Two motor controllers sit side by side inside each wing root of our drone and need to lose their heat to the air below. Design the plate that carries them and closes the opening; 40 a year.

Each controller has a flat base of 62 x 30 mm with two tapped M3 holes, 48 mm apart on its long centre line, which runs fore and aft. The two centre lines are 36 mm apart. In hover the pair sheds about 32 W, in air of up to 40 °C, and the bases should stay below 75 °C. Count on about 30 W/m²K from the rotors' wash.

The plate lies in a recess of 101 x 73.8 mm, the longer side fore and aft, and screws up into four M3 inserts on 88 x 50.4 mm, centred like the controllers. Below it is open air. In cruise the flow runs fore and aft. Keep it light and proof against rain.

A rise of 35 K at 32 W and 30 W/m²K needs at least 0.030 m². The bare plate has 0.007, so it needs fins.

I skive them from 6063-T6 bar, which conducts well. Skiving raises thin fins from the solid without a die or a glued joint. Eleven fins, 0.8 mm thick and 16 mm high, stand on a 1.5 mm base of 100 x 72.8 mm. That gives about 0.042 m² and a rise near 25 K, for under 70 g. The fins run fore and aft, with the flow in cruise.

Their pitch of 7.2 mm comes from the screws. Both hole patterns, 50.4 and 36 mm across, then fall midway between fins, and the 6.4 mm gaps take an M3 button head. The eight 3.4 mm holes are drilled in a jig. Black anodising protects the plate from rain.

CAD program (CadQuery, mm):

```python
"""Cooling plate. Heat sink of two motor controllers; its fins stand in the open air under the wing root.

Drawn upside down: the controllers' side lies on z = 0 and the fins point up. x runs fore and aft.
"""

import cadquery as cq

ESC_SCREWS = (48, 36)
FIN_COUNT, FIN_PITCH, FIN_T, FIN_H = 11, 7.2, 0.8, 16
COOLER, COOLER_SCREWS = (100, (FIN_COUNT - 1) * FIN_PITCH + FIN_T, 1.5), (88, 7 * FIN_PITCH)
M3_CLEAR = 3.4


def grid(pitch, x=0, y=0):
    return [(x + i * pitch[0] / 2, y + j * pitch[1] / 2) for i in (1, -1) for j in (1, -1)]


size = COOLER
fins = FIN_COUNT
holes = grid(COOLER_SCREWS) + grid(ESC_SCREWS)

plate = (
    cq.Workplane("XY")
    .box(*size, centered=(True, True, False))
    .faces(">Z")
    .workplane(origin=(0, 0, size[2]))
    .pushPoints(holes)
    .hole(M3_CLEAR)
)
plate = plate.union(
    cq.Workplane("XY", origin=(0, 0, size[2]))
    .rarray(1, FIN_PITCH, 1, fins)
    .rect(size[0], FIN_T)
    .extrude(FIN_H)
)

result = plate
```
